When a pool robot is lifted, the water above its filter must run out at the end of the hull; while it works, suction must shut the same way out. With the hinge axis as datum, the gap in the rim is 36.6 mm wide and starts at a ledge 5 mm below the axis; the ledge's outer face, on which the closure rests, stands 2.5 mm outside the axis. Beside the gap, open seats 2.7 mm across with spring hooks, 18.8 to 20.6 mm either side of the middle, take the pivots from above, and a fixed baffle ends 1.9 mm over the axis. The closure may swing outward by 40°. It sits in sun and chlorinated water, under less than 2 N; 100,000 a year.

The load is tiny, so the part can be one moulding with its own pins. ASA keeps its strength in the sun.

The plate is 36 mm wide and 2 mm thick. Its back lies 2.6 mm outside the hinge axis, 0.1 mm off the ledge's face. Because its weight lies outside the axis, it swings inward by itself and rests on the seat. Suction then presses it on, and outflowing water pushes it open.

The pins are 2.4 mm thick and 41.4 mm over their ends, so each stands 2.7 mm out and reaches through its hook. In the 2.7 mm seats they have 0.15 mm of play all round, enough to turn freely with some grit about.

A bar along the axis joins pins and plate, and fills the gap up to the baffle except for 0.7 mm. The plate reaches 16 mm below the axis, with its lower corners rounded by 2 mm.

The model, in build123d:

```python
"""Drain flap. Hinged on its Y axis. Suction holds it on the notch in the tray's rim; it swings out to let the shell drain."""

from build123d import *

HINGE_D = 2.4
VENT_W = 36
VENT_DROP = 16
VENT_BACK = 2.6


def full(half):
    """A polygon from its half: (a, b) and their mirror images (-a, b)."""
    return [*half, *[(-a, b) for a, b in half[::-1]]]


with BuildPart() as flap:
    with BuildSketch(Plane.YZ.offset(VENT_BACK)):
        Polygon(*full([(VENT_W / 2, -VENT_DROP), (VENT_W / 2, HINGE_D / 2 + 0.15)]), align=None)
        fillet(vertices().group_by(Axis.Y)[0], 2)
    extrude(amount=2, taper=2)
    with BuildSketch(Plane.YZ.offset(VENT_BACK)):
        Rectangle(VENT_W, HINGE_D + 0.3)
    extrude(amount=-VENT_BACK, taper=2)
    Cylinder(HINGE_D / 2, VENT_W + 5.4, rotation=(90, 0, 0))

result = flap.part
```
